- Brings one phase's 400 V current from the coil to the customer's bar: 722 A, 909 A for some hours, 12 kA for 2 s.
- Datum: the coil's centre line x = 0; floor z = 0.
- Coil: the foil's outer end is a flat on x = -193, from z = 245 to 600. It is TIG-welded to the bar over that height.
- The 10 kV casting around it ends at z = 615, and its bore lies at x = -232. Keep 35 of air above it.
- An earthed clamp lies above, x = -160 to -210, underside z = 680. Beneath it the neutral lead slopes outward at 12°, its underside at z = 666 under the clamp's outer edge. Keep 10 from it.
- Support: an insulator's end face on x = -315, with an M10 thread at z = 749.
- Customer's bar: 80 wide, four 13.5 holes on a 40 square, 20 from the end. It laps on the outer face from above.
- The bay is 950 high.
- 900 a year.

This bar has to leave a narrow slot between a 10 kV casting and an earthed clamp, and end in a standard pad. I make it from half-hard copper bar of 80 x 6 with rounded edges, cut, bent, drilled and tinned, but left bare up to z = 600, where tin would spoil the weld. The width is that of the customer's bar, and 722 / 480 = 1.5 A/mm².

It lies against the foil and is welded to it over the full 355, so the current enters along the whole edge. At z = 649 it turns outward and climbs at 12°, parallel to the neutral lead. That keeps about 11 between the two and about 38 over the casting. A second bend, also of 8 inside radius, turns it upright against the insulator.

The top is at 845. The customer's lap then reaches down to 765, and the 20 mm washer on the insulator's bolt ends at 759, so the two don't meet. The pad has the four 13.5 holes; the insulator's hole is 11.

The part in CadQuery (millimetres):

```python
"""LV phase bar."""

import math
import cadquery as cq

ARC_X = 87
COIL_Z0 = 230
LV_R0 = 83
SEAL_H = 15
LEAD_BUILD = 23
BAR_W, BAR_T, BAR_R, BAR_TOP, BAR_SLOPE = 80, 6, 8, 845, 12
BAR_EDGE = 1  # drawn copper bar has round edges
PAD_HOLE, PAD_PITCH, PAD_END = 13.5, 40, 20  # bar end 80
PAD_Z = BAR_TOP - PAD_END - PAD_PITCH / 2
LV_POST_L = 50
PHASE_POST_Z = 749
NEUTRAL_X = -256  # middle of the neutral bar
START_X = NEUTRAL_X - BAR_T
PHASE_X = START_X - BAR_T - LV_POST_L
START_FOIL_X = -(ARC_X + LV_R0 - BAR_T / 2)
PHASE_FOIL_X = START_FOIL_X - BAR_T - LEAD_BUILD
PHASE_KNEE_Z = 649
CLEARANCE = {4: 4.5, 5: 5.5, 6: 6.6, 8: 9, 10: 11, 12: 13.5, 16: 17.5}
SIDES = (-1, 1)


def lv_lead_line(foil_x, knee_z, out_x):
    """Up the foil, out under the clamp on a slope, and up again."""
    rise = (foil_x - out_x) * math.tan(math.radians(BAR_SLOPE))
    return [(foil_x, COIL_Z0 + SEAL_H), (foil_x, knee_z), (out_x, knee_z + rise), (out_x, BAR_TOP)]


PHASE_LINE = lv_lead_line(PHASE_FOIL_X, PHASE_KNEE_Z, PHASE_X)


def bent_bar(line, width, thickness, radius, edge=BAR_EDGE):
    """Round-edged flat bar, bent along a centre line in the xz plane with that inner radius."""
    start, knee, out, end = line
    dx = thickness / 2
    dz = dx * math.tan(math.radians(90 - BAR_SLOPE) / 2)  # mitre at the bends
    right = [(start[0] + dx, start[1]), (knee[0] + dx, knee[1] + dz), (out[0] + dx, out[1] + dz), (end[0] + dx, end[1])]
    left = [(start[0] - dx, start[1]), (knee[0] - dx, knee[1] - dz), (out[0] - dx, out[1] - dz), (end[0] - dx, end[1])]
    bar = cq.Workplane("XZ").polyline(right + left[::-1]).close().extrude(width / 2, both=True)

    bends = [
        (left[1], radius),
        (right[1], radius + thickness),
        (right[2], radius),
        (left[2], radius + thickness),
    ]
    for (x, z), r in bends:
        bar = bar.edges("|Y").edges(cq.selectors.NearestToPointSelector((x, 0, z))).fillet(r)

    if edge:
        bar = bar.faces("|Y").edges("not(<Z or >Z)").fillet(edge)  # the cropped ends stay square
    return bar


def pad_holes(d, y, z):
    return [(d, y + s * PAD_PITCH / 2, z + t * PAD_PITCH / 2) for s in SIDES for t in SIDES]


PHASE_HOLES = [*pad_holes(PAD_HOLE, 0, PAD_Z), (CLEARANCE[10], 0, PHASE_POST_Z)]

result = bent_bar(PHASE_LINE, BAR_W, BAR_T, BAR_R)
for d, y, z in PHASE_HOLES:
    result = result.cut(
        cq.Workplane("YZ", origin=(PHASE_X, y, z)).circle(d / 2).extrude(BAR_T, both=True)
    )
```
